- Function: hold a glass code disc and a small magnet on the end of a servo motor's shaft, turning at up to 6000 rpm.
- Datum: the shoulder at the root of the shaft's stub.
- Stub: ground 1:10 taper on diameter, Ø9 at the shoulder, 4.9 long, with an M3 thread 8 deep in its end.
- Disc: Ø40, bore Ø14, 1 thick, its front face at 5.7. It will be centred within 0.005 on the turning shaft, then bonded.
- Ring magnet: 12 x 7 x 1.5, bonded behind the disc, round the head of an M3 x 8 button screw (Ø5.7 x 1.65).
- Circuit board: its face is at 9.2.
- The hub must come off and go back without play.
- Temperature about 85 °C; 30,000 a year.

A hub with clearance would run out, so this one has a matching 1:10 bore and is pulled on by the centre screw. It is turned from 6061-T6.

For the taper alone to seat, nothing else may touch. The hub stops 0.3 short of the shoulder, and its 4.9 deep bore leaves another 0.3 beyond the shaft's end. The end wall is 1.5 thick with an M4 thread right through it. The M3 x 8 screw passes this freely and still enters the shaft by 6.2.

The M4 thread is there to get the hub off. The taper slopes 0.05 a side against friction of about 0.15, so the hub stays stuck when the M3 screw is out, and a plain hole would leave nothing to draw it with. An M4 screw pushes the hub off, against a Ø2.4 pin stood in the shaft's threaded hole, just proud of the shaft's end. That takes about half the force that pulled the hub on: (0.15 - 0.05) / (0.15 + 0.05) = 0.5.

The disc rests on a Ø22 flange, 1.5 thick, which gives the adhesive a ring 4 mm wide. The neck through the disc is Ø13.6 in a Ø14 bore. That 0.2 all round is room to shift the disc until its track runs true.

The neck ends flush with the disc's rear face, at 6.7, and takes the magnet. The magnet then ends at 8.2 and the screw's head at 8.35, which leaves 0.85 to the board.

CAD program (CadQuery, mm):

```python
"""Encoder hub.

z = 0 is the hub's front end, 0.3 behind the shaft's shoulder, and z rises to the rear.
A name that ends in _AT is a distance behind the motor's mounting face.
"""

import cadquery as cq

STUB_D = 9
STUB_TAPER = 1 / 10
STUB_AT = 127.3
SHAFT_END_AT = 132.2
DISC_AT = 133
DISC_BORE = 14
DISC_T = 1
DISC_PLAY = 0.4  # room to centre the disc's track on the turning shaft, within 0.005, before its adhesive is cured
DISC_SEAT_D = 22
DISC_SEAT_T = 1.5
TAPER_DRAW = 0.3  # the hub sits on its taper, clear of the shaft's shoulder and end
DISC_HUB_AT = STUB_AT + TAPER_DRAW
JACK_THREAD = 4  # M4, drawn at its full diameter: the M3 screw passes it, and an M4 screw in it pushes the hub off its taper


def section(points):
    """Half a section, as (radius, z), to be revolved about the axis."""
    return cq.Workplane("XZ").polyline(points).close()


def stub_radius(z):
    """The encoder's taper."""
    return (STUB_D - (z - STUB_AT) * STUB_TAPER) / 2


DISC_HUB_L = DISC_AT + DISC_T - DISC_HUB_AT
DISC_HUB_DEPTH = SHAFT_END_AT + TAPER_DRAW - DISC_HUB_AT
DISC_HUB_R = (DISC_BORE - DISC_PLAY) / 2
DISC_HUB_BORE = [(stub_radius(DISC_HUB_AT) + 0.3, 0), *[(stub_radius(DISC_HUB_AT + z), z) for z in (0.3, DISC_HUB_DEPTH)]]
DISC_SEAT_Z = DISC_AT - DISC_HUB_AT

seat, neck = DISC_SEAT_Z, DISC_HUB_R
hub = section([
    (neck, 0), (neck, seat - DISC_SEAT_T), (DISC_SEAT_D / 2, seat - DISC_SEAT_T), (DISC_SEAT_D / 2, seat), (neck, seat),
    (neck, DISC_HUB_L - 0.3), (neck - 0.3, DISC_HUB_L), (JACK_THREAD / 2, DISC_HUB_L), (JACK_THREAD / 2, DISC_HUB_DEPTH), *reversed(DISC_HUB_BORE),
]).revolve(360, (0, 0, 0), (0, 1, 0))

result = hub
```
